This panel closes a driverless pallet stacker's right flank; 150 a year, dry halls. x runs rearwards, y from the centre line, z from the floor. Outer face y 435.

Fixed neighbours: bulkhead x 612–620; base plate x 400–620, z 35–85; battery tray, top z 690; deck edge y 295, top z 1295. The front cover ends at x 360 below z 1154, at x 505 above z 1172; its roof edge is bevelled 35.

Through the wall, as x/z:
- battery 190 × 330, centre x 495, foot z 694; its hatch has M6 screws at x 410, 495, 580, z 675 and 1051
- pins 578/400 and 578/540, pushed in with keepers reaching 14 below and 32 above
- isolator behind, knob 44, 460/1108, M5 at 52 × 62
- charging socket behind, cap 50, 490/585, M5 at 56 × 62
- lamp outside, 584/1120, M5 at 50 × 58, M8 plug
- scanner grommet 24, 462/108

The panel is one piece of 6 mm S235, laser-cut, bent and welded to its neighbours. Two 45 degree bends make the roof's bevel, and the flange then runs in to meet the deck at y 295. The front edge keeps a 2 mm seam to the cover all the way, so only the rear 113 mm reaches the roof.

The battery window spans x 392 to 598 and z 690 to 1036. That leaves 8 mm each side and 12 mm above, and its sill is level with the tray. A strip of 22 mm remains behind it.

Each pin's keeper spans 46 mm, centred 9 mm above the pin. I put 56 mm holes 10 mm above the axes, so pin and keeper go through together.

The lamp and hatch screw into threads in the wall itself; 6 mm gives M6 one diameter of thread. Isolator and socket have their own threads behind the wall, so they get 5.5 mm clearance holes. Their knob and cap have 1 mm of room all round.

CAD program (FreeCAD, mm):

```python
"""Right side."""

import math
import FreeCAD as App
import Part
from FreeCAD import Vector

SIDES = (-1, 1)  # left, right
CLEAR = {3: 3.4, 4: 4.5, 5: 5.5, 6: 6.6, 8: 9, 10: 11, 12: 13.5, 16: 17.5}  # ISO 273 clearance holes
BODY_HALF = 435
BODY_TOP = 1295
BODY_BACK = 620
BODY_CHAMFER = 35
BELLY_Z = 35
SIDE_T = 6
SIDE_BEND_R = 8
DECK_HALF = 295
SEAM = 2
LOW_LOOM_Z = 108  # cables and the pressure pipe pass the walls at this height
LOOM_HOLE = 24
ACCESS_D, ACCESS_RISE = 56, 10  # in the right side: reamer, link pins and driver pass straight through
HATCH_WAY = (392, 598, 1036)
HATCH_SCREW_PITCH, HATCH_SCREW_OFF = 85, 15
COVER_EDGE_X = 360
EAR_X, EAR_Z, EAR_R = 505, 1172, 25
TOP_SLOPE = 7
SKIRT_HALF = 530
SENSOR_HOLE = 12
LINK_X = 578
LINK_Z = (400, 540)
TRAY_Z = 690
BATTERY_X = 495
ISOLATOR_X = 460
ISOLATOR_Z = 1108
ISOLATOR_GRID = (52, 62)
ISOLATOR_KNOB = (44, 26)
INLET_X = 490
INLET_Z = 585
INLET_GRID = (56, 62)
INLET_CAP = (50, 14)
LINE_X = 584
LINE_Z = 1120
LINE_GRID = (50, 58)
LEG_SCANNER_X = 462


def tan(degrees):
    return math.tan(math.radians(degrees))


def grid(du, dv, u=0, v=0):
    """The corners of a hole pattern about (u, v)."""
    return [(u + a * du / 2, v + b * dv / 2) for a in SIDES for b in SIDES]


def prism(points, direction):
    """A closed polygon, extruded."""
    return Part.Face(Part.makePolygon([*points, points[0]])).extrude(direction)


def rounded(solid, centres, r):
    """Fillets on the edges with these midpoints."""
    edges = [e for e in solid.Edges if any(e.CenterOfMass.distanceToPoint(c) < 0.01 for c in centres)]
    return solid.makeFillet(r, edges)


def pane(u0, u1, v0, v1, r):
    """A rounded rectangle between limits, through the side wall."""
    y = BODY_HALF - SIDE_T
    box = Part.makeBox(u1 - u0, SIDE_T, v1 - v0, Vector(u0, y, v0))
    return rounded(box, [Vector(u, y + SIDE_T / 2, v) for u in (u0, u1) for v in (v0, v1)], r)


def bore(d, at):
    """Cylinders through the side wall; at lists the x and z of each."""
    return [Part.makeCylinder(d / 2, SIDE_T, Vector(x, BODY_HALF - SIDE_T, z), Vector(0, 1, 0)) for x, z in at]


def folded(points, t, r, length):
    """A bent sheet along x; the outside of its section runs counter-clockwise through the points."""
    inside = inset(points, t)
    sheet = prism([Vector(0, y, z) for y, z in [*points, *inside[::-1]]], Vector(length, 0, 0))
    sheet = rounded(sheet, [Vector(length / 2, y, z) for y, z in points[1:-1]], r + t)
    return rounded(sheet, [Vector(length / 2, y, z) for y, z in inside[1:-1]], r)


def inset(points, t):
    """An open line moved by t to its left."""
    normals = []
    for a, b in zip(points, points[1:]):
        du, dv = b[0] - a[0], b[1] - a[1]
        normals.append(Vector(-dv, du, 0).normalize())
    moved = [Vector(*p, 0) + (m + n) * (t / (1 + m.dot(n))) for p, m, n in zip(points, [normals[0], *normals], [*normals, normals[-1]])]
    return [(p.x, p.y) for p in moved]


SIDE_LINE = [(BODY_HALF, BELLY_Z), (BODY_HALF, BODY_TOP - BODY_CHAMFER), (BODY_HALF - BODY_CHAMFER, BODY_TOP), (DECK_HALF, BODY_TOP)]
EAR_ROOT_Z = EAR_Z - (EAR_X - COVER_EDGE_X) * tan(TOP_SLOPE)
ACCESS_HOLES = [(LINK_X, z + ACCESS_RISE) for z in LINK_Z]
HATCH_SCREWS = [(BATTERY_X + k * HATCH_SCREW_PITCH, z) for z in (TRAY_Z - HATCH_SCREW_OFF, HATCH_WAY[2] + HATCH_SCREW_OFF) for k in (-1, 0, 1)]


def cover_trim(gap):
    """The notch which the cover needs in the side panels."""
    root = (COVER_EDGE_X + gap, EAR_ROOT_Z - gap)
    low, high = 0, BODY_TOP + BODY_CHAMFER
    points = [(0, low), (root[0], low), root, (EAR_X + gap, EAR_Z - gap), (EAR_X + gap, high), (0, high)]
    trim = prism([Vector(x, -SKIRT_HALF, z) for x, z in points], Vector(0, 2 * SKIRT_HALF, 0))
    return rounded(trim, [Vector(root[0], 0, root[1])], EAR_R - gap)


panel = folded(SIDE_LINE, SIDE_T, SIDE_BEND_R, BODY_BACK)
panel = panel.cut(cover_trim(SEAM))

openings = [
    *bore(5, grid(*LINE_GRID, LINE_X, LINE_Z)),
    *bore(SENSOR_HOLE, [(LINE_X, LINE_Z)]),
    *bore(LOOM_HOLE, [(LEG_SCANNER_X, LOW_LOOM_Z)]),
    *bore(ISOLATOR_KNOB[0] + 2, [(ISOLATOR_X, ISOLATOR_Z)]),
    *bore(CLEAR[5], grid(*ISOLATOR_GRID, ISOLATOR_X, ISOLATOR_Z)),
    *bore(INLET_CAP[0] + 2, [(INLET_X, INLET_Z)]),
    *bore(CLEAR[5], grid(*INLET_GRID, INLET_X, INLET_Z)),
    *bore(ACCESS_D, ACCESS_HOLES),
    pane(*HATCH_WAY[:2], TRAY_Z, HATCH_WAY[2], 6),
    *bore(6, HATCH_SCREWS),
]
panel = panel.cut(openings).removeSplitter()

result = panel
Part.show(result)
```
